This hollow shaft tilts a painting robot's wrist. A second shaft, 10 mm thick, turns inside it. Positions in mm along the axis from the forearm's outer face, positive toward the gun.

- Two bearings 20 × 32 × 7, at −8 to −1 and 31 to 38, then a 2 mm collar.
- Toothed pulley, bore 20, from −8 to −22, with a 1.6 deep keyway for a low 6 × 4 × 12 key centred at −15.5. A 20 × 1.2 circlip holds it.
- Wrist housing: bore 28, open at 40. Two opposite M4 countersunk screws at 48 pass its 7 mm wall.
- For the inner shaft: a bearing 10 × 19 × 5 ending at 58, and a bush 12 outside with 8 mm of body and a 1 mm flange. The next pulley's face is at −26.

The belt pulls 440 N, and the inner shaft presses on its bush with 510 N the same way; peak torque is 8 N m. Thirty a year.

The nesting sets every diameter. The inner shaft needs an 11 mm bore and its bush a 12 mm seat, and the outer bearings fix the journal at 20 mm. Stress is low: (440 × 11 + 510 × 16) / 713 = 18 MPa at the rear bearing.

The tight spot is the keyway, which lies partly over the bush seat. The low key needs a slot only 2.5 mm deep, and that leaves 1.5 mm of wall.

At the gun end a 28 mm head, 18 mm long, fills the housing's bore. Its shoulder at 40 presses on the collar and the bearing. Two M4 threads at 48 take the housing's screws, and the inner bearing sits flush in the end face.

The rear end stops at −24.85. With the bush's 1 mm flange, 0.15 mm of end play is left before the next pulley.

It is turned from 303 stainless, which needs no coating on its fits.

The part in CadQuery (millimetres):

```python
"""Pitch shaft."""

import cadquery as cq

YAW_OFFSET = 80
LEAD_IN = 0.5
PLAY, NIP = 0.05, 0.01  # off every spigot, and off the seats of bearings
KEYS, KEY_LENGTH = {20: dict(width=6, height=4, depth=2.5)}, 12  # DIN 6885 by shaft; the low form in the hollow one

BEARING_6804, BEARING_6800 = dict(bore=20, outer=32, width=7), dict(bore=10, outer=19, width=5)
BUSH_OD = 12
BUSH_L = 9
BUSH_WALL = 1
CIRCLIP_20 = dict(groove=19, slot=1.3)
FORE_FLOOR = 8
PULLEY_FACE = 11
PULLEY_RIM = 1
PULLEY_LENGTH, PULLEY_MIDDLE = PULLEY_FACE + 3 * PULLEY_RIM, PULLEY_FACE / 2 + 2 * PULLEY_RIM
PITCH_PULLEY_Z, YAW_PULLEY_Z = -FORE_FLOOR, -25
PITCH_BORE = 11
PITCH_HEAD = 28
MITRE_BACK = 22
END_PLAY = 0.15
WRIST_NECK = 40
BEARING_RELIEF = 15
NECK_SCREW_Y = 32


def keyway(shaft, z):
    """The key's own shape, sunk into the +x side of the shaft."""
    key = KEYS[shaft]
    return (
        cq.Workplane("YZ", origin=(shaft / 2 - key["depth"], 0, z))
        .slot2D(KEY_LENGTH, key["width"], 90)
        .extrude(key["height"])
    )


journal, head, groove = BEARING_6804["bore"], PITCH_HEAD - PLAY, PITCH_PULLEY_Z - PULLEY_LENGTH
neck, front, rear = YAW_OFFSET - WRIST_NECK, YAW_OFFSET - MITRE_BACK, YAW_PULLEY_Z + END_PLAY
front_seat, shoulder = BEARING_6800["outer"] - NIP, front - BEARING_6800["width"]
bush_seat = BUSH_OD - NIP
groove_d, groove_rear = CIRCLIP_20["groove"], groove - CIRCLIP_20["slot"]

# Half the section, as (diameter, z)
section = [
    (bush_seat, rear + BUSH_WALL), (bush_seat + 2 * BUSH_WALL, rear),
    (journal - 2 * 0.3, rear), (journal, rear + 0.3),
    (journal, groove_rear), (groove_d, groove_rear),
    (groove_d, groove), (journal, groove),
    (journal, neck), (head, neck),
    (head, front - LEAD_IN), (head - 2 * LEAD_IN, front),
    (front_seat + 2 * LEAD_IN, front), (front_seat, front - LEAD_IN),
    (front_seat, shoulder), (BEARING_RELIEF, shoulder),
    (BEARING_RELIEF, shoulder - 1), (PITCH_BORE, shoulder - 1),
    (PITCH_BORE, YAW_PULLEY_Z + BUSH_L), (bush_seat, YAW_PULLEY_Z + BUSH_L),
]

shaft = (
    cq.Workplane("XZ")
    .polyline([(d / 2, z) for d, z in section])
    .close()
    .revolve(360, (0, 0, 0), (0, 1, 0))
)
shaft = shaft.cut(keyway(journal, PITCH_PULLEY_Z - PULLEY_MIDDLE))

# Screw holes through both sides of the head
head_holes = (
    cq.Workplane("YZ", origin=(0, 0, YAW_OFFSET - NECK_SCREW_Y))
    .circle(4 / 2)
    .extrude(PITCH_HEAD / 2, both=True)
)
result = shaft.cut(head_holes)
```
